This is the short sloping member inside a column's brace. It ties the brace's upright to a plate that is screwed to the column.

- It spans two vertical, parallel faces 255 mm apart. Its centre line rises 214 mm from the upright to the plate.
- The upright's face is 40 mm wide.
- The plate is 100 mm wide and 140 mm high, with a vent hole at its centre. From that centre, its four M6 screws are 36 mm to each side and 55 mm up and down. They have 12 mm washers and are driven from the strut's side.
- Worst load: 1.6 kN along it, push or pull, changing sign at every hard stop.
- Welded at both ends, then painted.
- 240 a year, two per robot.

A slope of 214 in 255 is 40 degrees, so both ends of the tube are sawn at 40 degrees and parallel to each other. The centre line is 333 mm long. With parallel ends the piece can be turned end for end, and it fits either brace.

Rectangular S235 tube, 80 × 40 × 3 mm, stands with its 80 mm upright. The load asks for little: 1,600 N over some 670 mm² is 2.4 MPa. The joints set the size. Cut at the slope, the tube meets each face over a height of 104 mm, a long weld for a load that keeps reversing, and still inside the 140 mm plate.

Its width is held to 40 mm. That matches the upright's face, and leaves 10 mm between the tube and each screw's washer for the weld and the key. No holes are needed, since the plate's vent opens into the tube.

CAD program (CadQuery, mm):

```python
"""Strut."""

import math
import cadquery as cq

COLUMN_W = 230
BRACE_W, BRACE_T, BRACE_WALL, BRACE_R, BRACE_ANGLE = 80, 40, 3, 5, 40
BRACE_Y = 420
BRACE_PLATE_T = 10
FLANGE_Y = COLUMN_W / 2 + BRACE_PLATE_T
SLOPE = math.radians(BRACE_ANGLE)
STRUT_RUN = BRACE_Y - BRACE_W / 2 - FLANGE_Y


def tube(w, h, wall, radius, length, start=0, end=0):
    """Rectangular tube from z = 0 to length; start and end are its mitres, which rise with x."""
    section = cq.Workplane("XY", origin=(0, 0, -w))
    outer = section.rect(w, h).extrude(length + 2 * w).edges("|Z").fillet(radius)
    inner = (
        section.rect(w - 2 * wall, h - 2 * wall)
        .extrude(length + 2 * w)
        .edges("|Z")
        .fillet(radius - wall)
    )
    start_rise = w * math.tan(math.radians(start))
    end_rise = w * math.tan(math.radians(end))
    mitred = (
        cq.Workplane("XZ")
        .polyline([
            (-w, -start_rise),
            (w, start_rise),
            (w, length + end_rise),
            (-w, length - end_rise),
        ])
        .close()
        .extrude(h, both=True)
    )
    return outer.cut(inner).intersect(mitred)


strut = tube(BRACE_W, BRACE_T, BRACE_WALL, BRACE_R, STRUT_RUN / math.cos(SLOPE), BRACE_ANGLE, BRACE_ANGLE)

result = strut
```
